- Keeps rain out of a drone's body at the joint between a plastic tray and the plastic cover above it.
- Datum: the body's centre line, x rearward. The tray's rim is flat and 1.9 mm wide. Its outer edge runs at y ±60.5 from x -75 to 111, slants in to y ±50 at x 125, and crosses there. Its corners have R4.
- The cover's rim is 1.6 mm wide with the same outer edge. Hard stops leave 1.35 mm between the rims.
- The cover is held by six small screws, up to 75 mm apart along the sides, so the seal must yield easily.
- At x -75 both ends meet another gasket, which stands upright across the body.
- Rain and spray; opened only for repair.
- 20,000 a year.

The joint lies in one plane, so a flat strip is enough. The thin cover must not bow between screws 75 mm apart, which calls for soft closed-cell foam rather than solid rubber.

Sheet of 2 mm in a gap of 1.35 mm is squeezed by 0.65 mm, or about a third. The hard stops set that, not the fitter's hand.

The strip is 3 mm wide. It covers the tray's 1.9 mm rim and leaves 1.1 mm to spare on the inside, so a slightly misplaced strip still lies under the cover's rim. Its outer edge follows the rims, with R4 outside and R2 inside at the corners.

A steel-rule die cuts it as one U, 200 mm long, so no corner has a joint that could leak. The two ends are cut square at x -75, where they butt against the upright gasket. Adhesive on one side holds it on the tray while the cover goes on.

The model, in build123d:

```python
"""Top gasket."""

import math
from build123d import *

FINE_DRAFT = 0.6
NOSE_X = -133
SEAM_X, BULKHEAD_X, SPINE_END, SPINE_HALF = -75, -40, 116, 9.5
ROOF_Z = 85.3
TRAY_Z = 93
EAVE_Z = 112
CROWN_Z = 118
TOP_PLAN = [(-100, 60.5), (111, 60.5), (125, 50)]
PORT = (-88, 60.3, 92)
FOAM, FOAM_GAP, FOAM_WIDTH = 2, 1.35, 3  # the shells' gaskets
NOSE_TUCK = 1.2


def tan(angle):
    return math.tan(math.radians(angle))


def sin(angle):
    return math.sin(math.radians(angle))


def cos(angle):
    return math.cos(math.radians(angle))


def both_sides(half):
    """The whole anticlockwise plan, from its right half listed nose to tail."""
    return [(x, -y) for x, y in half] + half[::-1]


def outline(points, r=0, z=0):
    face = Face(Wire.make_polygon([(x, y, z) for x, y in points]))
    return face.fillet_2d(r, face.vertices()) if r else face


def inset(points, by):
    """An anticlockwise polygon with every side moved inward."""
    moved = []
    for before, here, after in zip(points[-1:] + points, points, points[1:] + points[:1]):
        a, b = ((Vector(q) - Vector(p)).normalized().rotate(Axis.Z, 90) for p, q in ((before, here), (here, after)))
        moved.append(tuple(Vector(here) + (a + b) * (by / (1 + a.dot(b))))[:2])
    return moved


SILL = Plane((SEAM_X + 1, 0, 0), x_dir=(cos(FINE_DRAFT), 0, -sin(FINE_DRAFT)), z_dir=(sin(FINE_DRAFT), 0, cos(FINE_DRAFT)))  # follows the nose's draft


def nose_plan(lean, tuck):
    flank = [(x, PORT[1] - tuck + (x - PORT[0]) * tan(2)) for x in (-96 - lean / 2, BULKHEAD_X)]
    return both_sides([(NOSE_X + 1 - lean, 36), *flank])


BAY_PLAN = both_sides([(-85, 61.3), (BULKHEAD_X, 53), (BULKHEAD_X, SPINE_HALF), (SPINE_END, SPINE_HALF)])


def make_shell_gasket(plan, r, ends):
    """A strip inside a shell's rim, as far as the plane ends."""
    with BuildPart() as gasket:
        extrude(outline(plan, r), FOAM)
        extrude(outline(inset(plan, FOAM_WIDTH), 2), FOAM, mode=Mode.SUBTRACT)
        split(bisect_by=ends)
    return gasket.part


NOSE_RIM = [(y, z - TRAY_Z) for y, z in ((59.4, -10), (60.7, ROOF_Z), (60.7, EAVE_Z), (51, CROWN_Z))]
SHELL_GASKETS = {"top": (both_sides(TOP_PLAN), 4, Plane.YZ.offset(SEAM_X)), "bay": (BAY_PLAN, 2, Plane.YZ.offset(SILL.origin.X)),
                 "nose": (NOSE_RIM + [(-y, z) for y, z in NOSE_RIM[::-1]], 2, Plane.ZX.offset(-TRAY_Z)),
                 "sill": ([(x - SILL.origin.X, y) for x, y in nose_plan(0, NOSE_TUCK)], 4, Plane.ZY.offset(FOAM_GAP))}

result = make_shell_gasket(*SHELL_GASKETS['top'])
```
